Under a robot vacuum, a cover closes the battery bay and carries the 0.6 kg pack, 203 × 36 mm in plan, which rests on its inner face; the owner removes it with one screwdriver. Taking x from the centre line, y forward from the drive axle and z from the ground, the robot's floor is z 13 to 16 and the opening spans x ±112.5 and y 17.5 to 66.8, with a bulge of the surround 6.2 deep into its front edge, 36 wide at the crown and 58 at the foot. Above the floor's rear edge there are two pockets 7.9 wide at x ±60, reaching back to y 13.8, and two bosses for 2.9 mm screws end at z 18, at x ±76.3, y 63.6; nothing may stand below z 13, sag under the pack may reach 2 mm, and 200,000 covers are made a year.

A flat plate does this job, moulded in PC-ABS, 3 mm thick so that it lies flush with the floor on both faces. It follows the opening with small gaps, bulge included.

Two tabs, 7 mm wide, hook 2 mm over the floor's rear edge, so only the front needs screws. The owner tilts the tabs in first and swings the plate shut. Nothing lies beneath the tabs' overhang, so the mould needs no side core.

At each boss the plate rises 2 mm to meet it at z 18. A recess from below leaves 1.8 mm under the screw's head and sinks the head 0.8 mm, where it cannot catch on carpet.

Taken as a beam of its narrowest width, 42.4 mm, between the screws, the plate sags 5 × 6 × 152.6³ / (384 × 2,300 × 95) = 1.3 mm under the pack's 6 N. That is the sag when new. The pack lies there for years, and creep may halve the modulus, which would make it 2.5 mm. But the tabs, 120 mm apart, carry half the weight, so the mean span is 136 mm, and only 4 N of the pack lies within it: 5 × 4 × 136³ / (384 × 1,150 × 95) = 1.2 mm. The tabs hang 0.4 mm above the floor, and the rear edge drops that far before they bear: 1.6 mm at most, within the 2 mm allowed.

CAD program (build123d, mm):

```python
"""Battery cover."""

import math
from build123d import *

SIDES = (1, -1)  # right, left
SKIN = 3.0
DRAFT = 0.5
CLEAR_D = 3.2
BELLY_Z = 13
FLOOR_Z = BELLY_Z + SKIN
KEEL_X = 112.5  # half width of the low floor between the wheels
BAY_Y0 = 17.5
BAY_Y1 = 66.8
BAY_HUMP = (18, 29, 6.2)  # half widths at its crown and foot, depth
BAY_SCREW, BAY_TAB_X = (76.3, 63.6), 60


def slope(height, angle=DRAFT):
    return height * math.tan(math.radians(angle))


def pair(*points):
    """The points on the right side and their mirror images."""
    return [(s * p[0], *p[1:]) for p in points for s in SIDES]


def closed(runs):
    """A face from points and three-point arcs, joined by straight lines."""
    edges = []
    for run, following in zip(runs, runs[1:] + runs[:1]):
        if len(run) == 3:
            edges.append(Edge.make_three_point_arc(*run))
        if math.dist(run[-1], following[0]) > 1e-6:
            edges.append(Edge.make_line(run[-1], following[0]))
    face = Face(Wire(edges))
    return face if face.normal_at().Z > 0 else -face


def outline(*corners):
    """A face through the corners (x, y); (x, y, r) is rounded."""
    runs = []
    for before, corner, after in zip(corners[-1:] + corners[:-1], corners, corners[1:] + corners[:1]):
        at, r = Vector(corner[:2]), corner[2] if len(corner) > 2 else 0
        a, b = (Vector(before[:2]) - at).normalized(), (Vector(after[:2]) - at).normalized()
        half = math.radians(a.get_angle(b)) / 2
        points = [at + a * (r / math.tan(half)), at + (a + b).normalized() * (r / math.sin(half) - r), at + b * (r / math.tan(half))] if r else [at]
        runs.append([(p.X, p.Y) for p in points])
    return closed(runs)


def oblong(x0, x1, y0, y1, r=0):
    return outline((x0, y0, r), (x1, y0, r), (x1, y1, r), (x0, y1, r))


def tapered(face, root, tip, draft=DRAFT):
    """The face at height root, narrowing toward height tip. Four drafts are for the -x, +x, -y and +y side."""
    plane = Plane((0, 0, root), z_dir=(0, 0, tip - root))
    solid = Solid.extrude(Pos(0, 0, root) * face, (0, 0, tip - root))
    flanks = lambda: [f for f in solid.faces() if abs(f.normal_at().Z) < 0.7]
    if isinstance(draft, tuple):
        for way, angle in zip([(-1, 0, 0), (1, 0, 0), (0, -1, 0), (0, 1, 0)], draft):
            solid = solid.draft([max(flanks(), key=lambda f: f.normal_at().dot(Vector(way)))], plane, angle) if angle else solid
        return solid
    return solid.draft(flanks(), plane, draft) if draft else solid


class Slab(BasePartObject):
    """A drafted extrusion of a face along the plane's normal; both: and its mirror image on the left."""

    def __init__(self, face, root, tip, draft=DRAFT, plane=Plane.XY, both=False, mode=Mode.ADD):
        solid = plane.location * tapered(face, root, tip, draft)
        super().__init__(Part([solid, solid.mirror(Plane.YZ)]) if both else solid, mode=mode)


class Block(Slab):
    """A drafted rectangular extrusion."""

    def __init__(self, x0, x1, y0, y1, root, tip, r=0, **words):
        super().__init__(oblong(x0, x1, y0, y1, r), root, tip, **words)


class Bore(BasePartObject):
    """A hole from its mouth, with a lead-in."""

    def __init__(self, d, mouth, end, lead=0.0, draft=0.0, plane=Plane.XY):
        way = math.copysign(1, end - mouth)
        rim = [(0, mouth - way), (d / 2 + lead, mouth - way), (d / 2 + lead, mouth), (d / 2, mouth + way * lead)] if lead else [(0, mouth), (d / 2, mouth)]
        super().__init__(plane.location * Solid.revolve(Plane.XZ * outline(*rim, (d / 2 - slope(abs(end - mouth), draft), end), (0, end)), 360, Axis.Z), mode=Mode.SUBTRACT)


CUT = dict(mode=Mode.SUBTRACT)


def bay_plan(x, y0, y1):
    """The battery bay's outline, with the hump in its front edge."""
    crown, foot, depth = BAY_HUMP
    return outline((-x, y0), (x, y0), (x, y1), (foot, y1, 10), (crown, y1 - depth, 10), (-crown, y1 - depth, 10), (-foot, y1, 10), (-x, y1))


top = FLOOR_Z
with BuildPart() as cover:
    Slab(bay_plan(KEEL_X - 0.2, BAY_Y0 + 0.4, BAY_Y1 - 0.3), BELLY_Z, top, draft=0)
    # Two tabs hook over the floor
    Block(BAY_TAB_X - 3.5, BAY_TAB_X + 3.5, BAY_Y0 + 0.4, BAY_Y0 + 2.8, top, top + 0.4, draft=0, both=True)
    Block(BAY_TAB_X - 3.5, BAY_TAB_X + 3.5, BAY_Y0 - 2, BAY_Y0 + 2.8, top + 0.4, top + 2.2, draft=0, both=True)
    with Locations(*pair(BAY_SCREW)):
        Slab(outline((-5.3, -5.3, 5), (5.3, -5.3, 5), (5.3, 2.9), (-5.3, 2.9)), top, top + 2, draft=0)
        Slab(outline((-3.7, -3.7, 3.6), (3.7, -3.7, 3.6), (3.7, 5), (-3.7, 5)), BELLY_Z - 1, top + 0.2, draft=0, **CUT)
        Bore(CLEAR_D, BELLY_Z, top + 3)

result = cover.part
```
